Two plunger switches stop the generators of an RF match network when either side panel is taken off. This part holds both. Datum: x from the centreline, y from the case's front face, z from the mounting plate's underside, in mm.
- Deck: upper face z 327, M4 threads at x ±30, y 345.
- Switches point outward at y 345, z 357. Each has an M10 neck and a nut 13 across flats. The free plunger ends 14 beyond the body's shoulder, switches after 2 of travel and stops at 5.
- Side panels: inner faces x ±88.
- The deck's edge flanges and their nuts reach in to x ±84, and the ends of the screws in them to x ±82, up to z 345.
- Room: y 330 to 370, up to z 420.
- Loads are only the plunger springs.
- 400 a year.

What matters is the distance from each switch to its side panel. The plunger should be pressed 3.5 mm, midway between switching at 2 mm and its stop at 5 mm, which leaves 1.5 mm for error either way. The switches' shoulders therefore seat at x = 88 − 14 + 3.5 = 77.5 mm, on the inner faces of the uprights.

One strip of 2 mm 5052-H32 aluminium, laser cut and bent up at both ends, holds both switches. The 155 mm between the shoulders is then set in one part. The uprights also clear the deck's flange nuts by 4.5 mm, and the ends of their screws by 2.5 mm.

The strip is 22 mm wide, so a 13 mm nut, 15 mm over its corners, has 3.5 mm of sheet on each side. The uprights rise 41 mm, to 11 mm above the switch axis. The switch holes are 10.2 mm.

Two 4.5 mm holes in the base fit the deck's M4 threads. The spring forces are small, so it needs no ribs.

The part in CadQuery (millimetres):

```python
"""Switch carrier."""

import cadquery as cq

CLEAR = {3: 3.4, 4: 4.5, 5: 5.5, 6: 6.6}
WIDTH = 180
T = 2  # all sheet is bent to an inner radius of its thickness
INNER = WIDTH / 2 - T
DECK_Z = 325
INTERLOCK_THREAD = 10
PLUNGER_TIP = 12
PLUNGER_PRESSED = 3.5
INTERLOCK_X, INTERLOCK_Y, INTERLOCK_Z, CARRIER_W = INNER - PLUNGER_TIP + PLUNGER_PRESSED, 345, 357, 22

x, z = INTERLOCK_X, DECK_Z + T
height = INTERLOCK_Z + CARRIER_W / 2 - z

inside = (
    cq.Workplane("XY", origin=(0, INTERLOCK_Y, z + T))
    .box(2 * (x - T), CARRIER_W, height, centered=(True, True, False))
    .edges("|Y and <Z")
    .fillet(T)
)
carrier = (
    cq.Workplane("XY", origin=(0, INTERLOCK_Y, z))
    .box(2 * x, CARRIER_W, height, centered=(True, True, False))
    .edges("|Y and <Z")
    .fillet(2 * T)
    .cut(inside)
)

# Holes through the base, for the screws into the deck, and through both uprights, for the switches
deck_holes = (
    cq.Workplane("XY", origin=(0, INTERLOCK_Y, z))
    .pushPoints([(-30, 0), (30, 0)])
    .circle(CLEAR[4] / 2)
    .extrude(T)
)
interlock_holes = (
    cq.Workplane("YZ", origin=(0, INTERLOCK_Y, INTERLOCK_Z))
    .circle((INTERLOCK_THREAD + 0.2) / 2)
    .extrude(WIDTH / 2, both=True)
)

result = carrier.cut(deck_holes).cut(interlock_holes)
```
